A motor stator has twelve teeth 11 mm wide, and each needs its 200 V coil (88 turns of 0.71 mm wire, up to about 120 °C) kept off the iron at both ends of the stack, which makes 480,000 of this part a year. From the motor's axis and the stack's end face, the wire lies between radius 40 and 52.5 and builds up to 9.7 mm high at the outside and 5 mm at the inside; the iron has a 2.5 mm hole at radius 56, and 0.5 mm slot liners stand 1.5 mm out along the tooth's flanks. A connection board rests 10.3 mm above the rear end face, with 1.8 mm holes at radius 53.6; the bore inside radius 37 and all beyond radius 60 stay clear, and a 1.6 mm winding needle has to pass between neighbours, 30 degrees apart.

Wire pulled tight over a steel corner cuts its enamel, so the coil turns on a rounded saddle 12.2 mm wide. The saddle reaches 0.6 mm past the tooth on each flank, over the 0.5 mm liner, and closes the path to the iron. Below it a plinth 1.5 mm high fills the space between the liners' ends.

Two cheeks hold the turns. The inner one is 7 mm high and the outer one 10.3, each above the wire beside it. The outer cheek also carries the board. Their widths, 17.6 and 25.6 mm, leave over 2 mm between neighbours for the needle.

A tapered peg 3 mm long locates the part in the iron until the coil ties it down, and a 1.6 mm stud locates the board. The same part serves both ends, so one mould makes all 480,000. Glass-filled, flame-retardant PBT is stiff enough to stand up to the wire's pull.

The part in CadQuery (millimetres):

```python
"""Tooth insulator."""

import math
import cadquery as cq

TOOTH = 11
SHOE_R = 39.5
YOKE_R = 53
PEG_R, PEG_HOLE, PEG_LONG = 56, 2.5, 3
LINER_OUT = 1.5
SADDLE, COVERED = 1.2, 0.6  # the insulators reach over the liners' ends by COVERED
INNER_WALL, INNER_WIDE, INNER_HIGH = 2, 17.6, 7
OUTER_WALL, OUTER_WIDE, OUTER_HIGH = 2.4, 25.6, 10.3
STUD_D = 1.6
STUD_HIGH = 2.2
STUD_R = YOKE_R - COVERED + OUTER_WALL / 2


def slope(angle):
    return math.tan(math.radians(angle))


def cone(x, radius, z0, z1, draft):
    """A boss or core pin at x, of that radius at z0, which narrows toward z1."""
    high = abs(z1 - z0)
    return cq.Solid.makeCone(
        radius, radius - high * slope(draft), high, cq.Vector(x, 0, z0), cq.Vector(0, 0, z1 - z0)
    )


def make_tooth_insulator():
    inner = SHOE_R + COVERED

    # the plinth lies on the tooth, between the liners' ends
    insulator = (
        cq.Workplane("XY", origin=(inner - INNER_WALL, 0, 0))
        .box(PEG_R + PEG_HOLE - inner + INNER_WALL, TOOTH - 0.2, LINER_OUT, centered=(False, True, False))
        .edges("|Z")
        .fillet(1.5)
    )

    saddle = (
        cq.Workplane("XY", origin=(inner - INNER_WALL / 2, 0, LINER_OUT))
        .box(STUD_R - inner + INNER_WALL / 2, TOOTH + 2 * COVERED, SADDLE, centered=(False, True, False))
        .edges("|X and >Z")
        .fillet(SADDLE - 0.3)
    )
    insulator = insulator.union(saddle)

    # the cheeks that the coil is wound between
    for middle, wall, wide, high in (
        (inner - INNER_WALL / 2, INNER_WALL, INNER_WIDE, INNER_HIGH),
        (STUD_R, OUTER_WALL, OUTER_WIDE, OUTER_HIGH),
    ):
        cheek = (
            cq.Workplane("XY", origin=(middle, 0, LINER_OUT))
            .placeSketch(cq.Sketch().rect(wall, wide).vertices().fillet(0.5))
            .extrude(high - LINER_OUT, taper=1)
        )
        insulator = insulator.union(cheek)

    # into the stack
    insulator = insulator.union(cone(PEG_R, PEG_HOLE / 2 - 0.03, 0, -PEG_LONG, 2))
    # into the connection board
    insulator = insulator.union(cone(STUD_R, STUD_D / 2, OUTER_HIGH, OUTER_HIGH + STUD_HIGH, 2))
    return insulator


result = make_tooth_insulator()
```
